- Job: the hinge of a sprung wheel arm under a 68 kg indoor robot. The arm swings 6 degrees each way, all day.
- Fork: two ears, each 9.4 mm wide and 27.2 mm apart, so 46 mm over their outer faces. Both are bored 8.0 mm in line.
- Arm: runs between the ears on two bronze bushes of 8.0 mm bore, centred 7.75 mm either side of the middle.
- Worst load at the middle of the joint: 190 N vertical and 170 N fore and aft. The wheel stands to one side, which adds 14 N m about the direction of travel and 7 N m about the vertical.
- Damp floors and disinfectant mist.
- It must go in from one side and come out again with hand tools.
- 400 a year.

The side moments decide this pin, because the wheel tries to twist the arm out of the fork. Taken from ear to bush, all the loads together bend the pin by about 5.8 N m. On a 7.96 mm shank that is about 117 MPa (5,800 / 49.5 mm³), well under the yield of drawn free-cutting steel. The shank is 0.04 mm under the 8 mm bores, so it slides in by hand with little rattle.

It is turned from bar in one chucking. A 12 x 2 mm head stops it against one ear. At the other end a groove of 7 mm diameter takes a standard E-clip, which comes off with a screwdriver. The groove starts 0.2 mm beyond the 46 mm fork, so the clip never clamps the ears. It lies outside the ears and weakens nothing that bends. A 0.5 mm chamfer finds the bores, and zinc plating resists the damp.

The part in OpenSCAD (millimetres):

```openscad
// Pivot pin.

$fn = 96;

pin_d = 8;
pin_play = 0.04;
pin_head = [12, 2];
clip = [7, 14, 0.9];  // DIN 6799
clevis_w = 46;

// A headed pin for an E-clip; its head bears at z = 0.
module pin(grip) {
    r = (pin_d - pin_play) / 2;
    groove = grip + 0.2;
    past = groove + clip[2] + 0.1;

    rotate_extrude()
        polygon([
            [0, past + 2], [r - 0.5, past + 2], [r, past + 1.5], [r, past],
            [clip[0] / 2, past], [clip[0] / 2, groove], [r, groove],
            [r, 0], [pin_head[0] / 2, 0], [pin_head[0] / 2, -pin_head[1]], [0, -pin_head[1]]
        ]);
}

pin(clevis_w);
```
